At each end of a drone's cargo bay a cross-wall ties the two side plates together and parts the bay from the battery compartment. Please design that wall.

Measured across the craft from its centre line (y) and up from the ground (z), in mm: the side plates' inner faces stand at y ±157, and the frame reaches from z 201 to its top at z 237.5. Between y ±101 the battery compartment hangs lower, to z 175.5. The wall lies against two metal blocks, one in each corner, with an M3 thread at (±151, 220) that takes a screw square to the wall. One antenna lead crosses, at (136, 228) in the rear wall and at (-136, 228) in the front one, in a rubber grommet that needs an 8 mm hole.

The load acts in the wall's own plane: 130 N from side to side, when someone pushes the craft sideways. Batteries are strapped down elsewhere and don't lean on it. It flies, so every gram counts. The yearly need is 100.

With 130 N in its own plane, this wall is a strut when a side plate is pushed inward and a tie when one is pulled outward, and thin plate does the job. I take 1.5 mm 7075 aluminium, laser-cut and anodised. Each screw bears on 3 × 1.5 mm of plate, which gives 130 / 4.5 = 29 MPa.

The side plates stand 314 mm apart. A wall of that full width would have no play: cut 0.1 mm too wide, it jams or bows. So this one is 313.6 mm wide, 0.2 mm clear at each side. It ends flush with the frame's top. Over the outer part it is 36.5 mm high; between y ±101 its lower edge drops to z 185.

Three windows of 52 × 30 mm take out about 19 g. Above and below them 22.5 mm of height remain in all, so the pull averages only 130 / (22.5 × 1.5) = 4 MPa there. Under a push, buckling decides. I take this weakest section, with I = 22.5 × 1.5³ / 12 = 6.3 mm⁴, over all 302 mm between the screws. With both ends clamped flat on their blocks, the wall buckles at 4π² × 71,700 × 6.3 / 302² = 195 N, 1.5 times the load. With loose screws that falls to a quarter, 49 N, so both screws must be tight and go in with threadlocker. The windows' corners are rounded to 10 mm. The lead's 8 mm hole lies outside the windows, in full plate, where its grommet is gripped all round.

CAD program (CadQuery, mm):

```python
"""Bulkhead. The rear one, drawn flat: x runs across the craft from its centre line, and y is the height above the ground. The front takes the same plate, turned half round."""

import cadquery as cq

ARM_Z = 220
CLEAR = {3: 3.4, 4: 4.5}
DECK_T, DECK_GAP = 1.5, 32
CEILING_Z = ARM_Z + DECK_GAP / 2
TOP_Z = CEILING_Z + DECK_T
FRAME_Y = 157
FRAME_LOW = 201
BULKHEAD_LOW = 185
BULKHEAD_Y = FRAME_Y - 0.2  # half its width, clear of the side plates
DECK_CORNER = 3
BLOCK_T = 12
BLOCK_Y = FRAME_Y - BLOCK_T / 2
WELL = (44, 101)  # half sizes
TRAY_Y = 116
GNSS_LEAD = (136, 228)
GROMMET = (8, 5.5, 11, 1.5)  # hole, bore, flange, flange's thickness

half = [(WELL[1], BULKHEAD_LOW), (TRAY_Y, FRAME_LOW), (BULKHEAD_Y, FRAME_LOW), (BULKHEAD_Y, TOP_Z)]
windows = (
    cq.Workplane("XY", origin=(0, ARM_Z - 6, 0))
    .rarray(64, 1, 3, 1)
    .rect(52, 30)
    .extrude(DECK_T)
    .edges("|Z")
    .fillet(10)
)
bulkhead = (
    cq.Workplane("XY")
    .polyline(half + [(-y, z) for y, z in half[::-1]])
    .close()
    .extrude(DECK_T)
    .edges("|Z")
    .fillet(DECK_CORNER)
    .faces(">Z")
    .workplane(origin=(0, 0, 0))
    .pushPoints([(-BLOCK_Y, ARM_Z), (BLOCK_Y, ARM_Z)])
    .hole(CLEAR[3])
    .pushPoints([GNSS_LEAD])
    .hole(GROMMET[0])
    .cut(windows)
)

result = bulkhead
```
